- Job: carries a servo motor's stator and front bearing, bolts to the machine and leads about 90 W of heat into it.
- Datum: mounting face, z = 0, rearward positive.
- Machine: 130 mm square face, bore 110 H7 up to 7 mm deep, four M8 on a 145 mm circle with 16 mm washers, fitted from behind.
- Stator: steel, rim 122.125 to 122.235 mm, z = 25.4 to 80.4. It must stay tight at 100 °C. A 4 mm radial pin at z = 75.4, 278 degrees from +x, set in sealing compound, clocks it. Its front coil heads reach z = 15.4.
- Front bearing: 52 x 15 mm, z = 6 to 21, sliding, with a 2.8 mm wave washer before it.
- Oil seal: 47 x 7 mm, z = -5.8 to 1.2.
- Rear shield: seats at z = 87 with a 122.46 mm spigot 4.5 mm long, which carries an O-ring; four M5 at (59, 36.5), repeated every 90 degrees.
- Loads: 1,056 N on the bearing, 24.8 N m on the stator.
- Oil outside, IP65. 20,000 a year.

Machine face, bearing and stator must share one axis, so I make them one piece. The 12 mm flange and heavy corners would turn porous in a pressure die. A356 poured in a gravity die avoids that and takes T6 treatment.

The stator bore is 122 H6, 0.10 to 0.235 mm tight. Aluminium outgrows steel by about 0.09 mm at 100 °C, so a little grip remains. A shoulder 1.3 mm deep stops the stack. The shrink fit opens the rear register by an estimated 0.1 mm, so it is bored to 122.4 for the 122.46 spigot.

Outside, a 129 mm drum with four arms leaves hollows at the corners for the M8 washers. The arms carry the M5 threads. Eight pockets thin the pilot to a 4.5 mm wall, with ribs behind them. The bearing's hub has a 4.5 mm wall.

Draft is 0.6 degrees outside and 1.1 inside. The seal bore is cast shut, so a riser there can feed the hub, then opened by machining.

CAD program (CadQuery, mm):

```python
"""Housing."""

import math
import cadquery as cq

DRILL_POINT = 140
COARSE = {2.5: 0.45, 3: 0.5, 4: 0.7, 5: 0.8, 6: 1}  # pitches of metric threads
FLANGE = 130
FLANGE_T = 12
FLANGE_R = 20
FLANGE_EDGE = 0.7  # cast chamfer; the die parts behind it
MOUNT_PCD = 145
MOUNT_HOLE = 9
PILOT_D = 110
PILOT_H = 6
PILOT_CHAMFER = 1.5
POCKETS = 8
POCKET_ID = 61
POCKET_OD = 96
POCKET_DEPTH = 5.5
POCKET_RIB = 7
HOUSING_L = 87
HOUSING_STOCK = 1.1
HOUSING_DRAFT = 0.6
CORE_DRAFT = 1.1
ARM_WIDTH = 83
ARM_R = 3.5
SIDE_WIDTH = 129
DRUM_D = 129  # lets an M8 washer of 16 down to the flange
HOLLOW_R = 4  # between drum and arms
GROOVE_Y = (24, 30)
GROOVE_WIDTH = 2.4
GROOVE_DEPTH = 0.9
GROOVE_DRAFT = 0.8
FRONT_WALL = 4
FRONT_HUB_D = 61
FRONT_HUB_END = 21
FRONT_RIB = 3
FRONT_RIB_END = 12
REGISTER_D = 122.5  # with the stator in; takes the shield's spigot
REGISTER_GROWTH = 0.1  # the stator's shrink fit opens the register, so it is bored that much smaller
REGISTER_BORE = REGISTER_D - REGISTER_GROWTH
REGISTER_L = 5.5
STATOR_SHOULDER = 1.3  # stops the stack
BOLT_AT = (59, 36.5)  # the four rear bolts stand like a pinwheel
BOLT_THREAD = 12.5
SEAL = (25, 47, 7)  # DIN 3760: shaft, bore, width
SEAL_SEAT = 1.2
SEAL_THROAT = 41
FRONT_BEARING = (25, 52, 15)  # 6205, floating
FRONT_BORE = FRONT_BEARING[1] + 0.02  # the middle of H7, so that the ring slides
WAVE_WASHER = (44, FRONT_BORE, 0.5, 2.8)  # inside, outside, sheet, working height; 4.4 high when free
FRONT_BEARING_Z = 6
FIRST_TOOTH = 68  # degrees from +x
SHEET = 0.5
LAMINATIONS = 110
STACK = LAMINATIONS * SHEET  # stator and rotor are stacked to this height within one sheet
STACK_Z = 25.4  # the stator's front end
STACK_END = STACK_Z + STACK
STATOR_D = 122
LOCK_NOTCH = (4.2, 2.2)  # width and depth; it rides on the pin while the stack drops in, and so clocks it
LOCK_TOOTH = 210  # the tooth that has the notch behind it
LOCK_PIN = (4, 6)  # pressed through the underside before the stator goes in
LOCK_PIN_Z = STACK_END - 5  # near the bore's mouth
LOCK_PIN_PRESS = 0.02
CHEEK_T = 1.1


def tan(degrees):
    return math.tan(math.radians(degrees))


def polar(radius, degrees):
    return radius * math.cos(math.radians(degrees)), radius * math.sin(math.radians(degrees))


def revolved(*corners):
    """A section revolved about z, through corners (r, z) or (r, z, fillet)."""
    section = cq.Sketch().polygon([c[:2] for c in (*corners, corners[0])])
    for r, z, radius in (c for c in corners if len(c) == 3):
        section = section.vertices(cq.selectors.NearestToPointSelector((r, z, 0))).fillet(radius).reset()
    return cq.Workplane("XZ").placeSketch(section).revolve(360, (0, 0, 0), (0, 1, 0))


def tap_drill_depth(size, thread):
    return thread + 2 * COARSE[size]


def tapped_hole(size, thread):
    """A blind tapped hole that runs from z = 0 toward -z, and ends in the drill's point."""
    core, depth = (size - COARSE[size]) / 2, tap_drill_depth(size, thread)
    return revolved((0, 1), (size / 2, 1), (size / 2, -thread), (core, -thread), (core, -depth), (0, -depth - core / tan(DRILL_POINT / 2)))


def pinwheel(x, y):
    return [(x, y), (-y, x), (-x, -y), (y, -x)]


BOLTS = pinwheel(*BOLT_AT)
MOUNT_HOLES = pinwheel(*polar(MOUNT_PCD / 2, 45))
LOCK_WAY = (*polar(1, FIRST_TOOTH + LOCK_TOOTH), 0)
LOCK_AT = cq.Plane(origin=(0, 0, LOCK_PIN_Z), xDir=(0, 0, 1), normal=LOCK_WAY)


def body_outline():
    """The section of the body at the flange: a drum with four arms, which the draft narrows toward the rear."""
    return (
        cq.Sketch()
        .circle(DRUM_D / 2)
        .rect(0.9 * FLANGE, 0.9 * FLANGE, mode="i")
        .rect(SIDE_WIDTH, ARM_WIDTH)
        .rect(ARM_WIDTH, FLANGE)
        .clean()
        .vertices("not(>X or <X or >Y or <Y)")
        .fillet(HOLLOW_R)
        .reset()
        .vertices(">X or <X or >Y or <Y")
        .fillet(ARM_R)
        .reset()
    )


def pilot_pocket():
    """One of the pockets between the ribs of the pilot's face."""
    ring = (
        cq.Sketch()
        .circle(POCKET_OD / 2)
        .circle(POCKET_ID / 2, mode="s")
        .polygon([(0, 0), (POCKET_OD, 0), polar(POCKET_OD, 360 / POCKETS), (0, 0)], mode="i")
        .rect(2 * POCKET_OD, POCKET_RIB, mode="s")
        .rect(2 * POCKET_OD, POCKET_RIB, angle=360 / POCKETS, mode="s")
        .vertices()
        .fillet(1.8)
        .reset()
    )
    return (
        cq.Workplane("XY", origin=(0, 0, -PILOT_H))
        .placeSketch(ring)
        .extrude(POCKET_DEPTH, taper=5)
        .faces(">Z")
        .edges()
        .fillet(0.9)
    )


def housing_core():
    """The room inside the housing as cast: stator bore, front bearing's hub and ribs. The seal bore is cast shut, so that a riser can feed the hub."""
    end = HOUSING_L + HOUSING_STOCK
    hub = FRONT_HUB_D / 2
    mouth, bore = (d / 2 - HOUSING_STOCK for d in (STATOR_D, FRONT_BEARING[1]))
    washer_seat = FRONT_BEARING_Z - WAVE_WASHER[3] + HOUSING_STOCK
    core = revolved(
        (0, end), (mouth, end), (mouth - (end - FRONT_WALL) * tan(CORE_DRAFT), FRONT_WALL, 2),
        (hub + 0.8, FRONT_WALL, 2), (hub, FRONT_HUB_END, 1), (bore, FRONT_HUB_END), (bore - 0.7, washer_seat, 1.5),
        (SEAL_THROAT / 2, washer_seat), (SEAL_THROAT / 2 - 0.2, SEAL_SEAT), (0, SEAL_SEAT))
    ribs = (
        cq.Workplane("XY", origin=(0, 0, FRONT_WALL - 1))
        .polarArray((hub + mouth) / 2, 180 / POCKETS, 360, POCKETS)
        .rect(mouth - hub + 3, FRONT_RIB + 0.5)
        .extrude(FRONT_RIB_END - FRONT_WALL + 1, taper=3.5)
    )
    return core.cut(ribs)


def housing_casting():
    end = HOUSING_L + HOUSING_STOCK
    pilot = PILOT_D / 2 + HOUSING_STOCK
    # Flange
    flange = cq.Sketch().rect(FLANGE, FLANGE).vertices().fillet(FLANGE_R).reset()
    casting = (
        cq.Workplane("XY", origin=(0, 0, FLANGE_EDGE))
        .placeSketch(flange)
        .extrude(FLANGE_T - FLANGE_EDGE, taper=HOUSING_DRAFT)
        .faces(">Z")
        .edges()
        .fillet(0.4)
    )
    underside = cq.Plane(origin=(0, 0, FLANGE_EDGE), xDir=(1, 0, 0), normal=(0, 0, -1))
    casting = casting.union(cq.Workplane(underside).placeSketch(flange).extrude(FLANGE_EDGE + HOUSING_STOCK, taper=45))
    # Body, with two pairs of grooves on each side
    casting = casting.union(
        cq.Workplane("XY", origin=(0, 0, FLANGE_EDGE))
        .placeSketch(body_outline())
        .extrude(end - FLANGE_EDGE, taper=HOUSING_DRAFT)
    )
    wall = SIDE_WIDTH / 2 - (FLANGE_T - FLANGE_EDGE) * tan(HOUSING_DRAFT)
    outer, inner = GROOVE_WIDTH / 2 + GROOVE_DEPTH, GROOVE_WIDTH / 2 - GROOVE_DEPTH
    for side in (1, -1):
        for y in (way * y for y in GROOVE_Y for way in (1, -1)):
            section = cq.Wire.makePolygon(
                [
                    cq.Vector(side * (wall + GROOVE_DEPTH), y - outer, FLANGE_T),
                    cq.Vector(side * (wall + GROOVE_DEPTH), y + outer, FLANGE_T),
                    cq.Vector(side * (wall - GROOVE_DEPTH), y + inner, FLANGE_T),
                    cq.Vector(side * (wall - GROOVE_DEPTH), y - inner, FLANGE_T),
                ],
                close=True,
            )
            along = cq.Vector(-side * HOUSING_L * tan(GROOVE_DRAFT), 0, HOUSING_L)
            groove = cq.Solid.extrudeLinear(cq.Face.makeFromWires(section), along)
            casting = casting.cut(cq.Workplane(obj=groove))
    # Pilot
    casting = casting.union(revolved(
        (0, 0), (pilot + 1.1, 0), (pilot + 1.1, -HOUSING_STOCK), (pilot + 0.3, -HOUSING_STOCK - 0.8), (pilot, -PILOT_H), (0, -PILOT_H)))
    pocket = pilot_pocket()
    for i in range(POCKETS):
        casting = casting.cut(pocket.rotate((0, 0, 0), (0, 0, 1), i * 360 / POCKETS))
    return casting.cut(housing_core())


def housing_bores():
    """Corners (r, z) of the stator bore and of the front bearing's bore, each from its mouth."""
    register, stator, bearing = REGISTER_BORE / 2, STATOR_D / 2, FRONT_BORE / 2
    step, washer_seat = HOUSING_L - REGISTER_L, FRONT_BEARING_Z - WAVE_WASHER[3]
    relief, relief_end = stator - STATOR_SHOULDER, STACK_Z - 2 * CHEEK_T
    return ([(REGISTER_D / 2 + 0.4, HOUSING_L), (register, HOUSING_L - 1), (register, step + 0.5), (stator, step), (stator, STACK_Z),
             (relief, STACK_Z), (relief, relief_end), (relief - 2, relief_end)],
            [(bearing + 0.6, FRONT_HUB_END), (bearing, FRONT_HUB_END - 1), (bearing, washer_seat), (SEAL_THROAT / 2 - 1, washer_seat)])


def seal_bore():
    r = SEAL[1] / 2
    return [(r + 0.3, -PILOT_H), (r, 0.8 - PILOT_H), (r, SEAL_SEAT), (SEAL_THROAT / 2 - 1, SEAL_SEAT)]


def pilot_profile():
    r = PILOT_D / 2
    return [(r - PILOT_CHAMFER, -PILOT_H), (r, PILOT_CHAMFER - PILOT_H), (r, 0), (FLANGE * 0.7, 0)]


housing = housing_casting().cut(
    cq.Workplane("XY", origin=(0, 0, HOUSING_L)).rect(2 * FLANGE, 2 * FLANGE).extrude(2 * HOUSING_STOCK)
)
for bore in (*housing_bores(), seal_bore()):
    housing = housing.cut(revolved((0, bore[0][1]), *bore, (0, bore[-1][1])))
housing = housing.cut(revolved(*pilot_profile(), (pilot_profile()[-1][0], -PILOT_H)))
housing = housing.cut(
    cq.Workplane("XY", origin=(0, 0, -1)).pushPoints(MOUNT_HOLES).circle(MOUNT_HOLE / 2).extrude(FLANGE_T + 2)
)
for x, y in BOLTS:
    housing = housing.cut(tapped_hole(5, BOLT_THREAD).translate((x, y, HOUSING_L)))
housing = housing.cut(
    cq.Workplane(LOCK_AT)
    .workplane(offset=STATOR_D / 2 - LOCK_NOTCH[1] + 0.2)  # the pin's inner end
    .circle((LOCK_PIN[0] - LOCK_PIN_PRESS) / 2)
    .extrude(2 * LOCK_PIN[1])  # reamed
)

result = housing
```
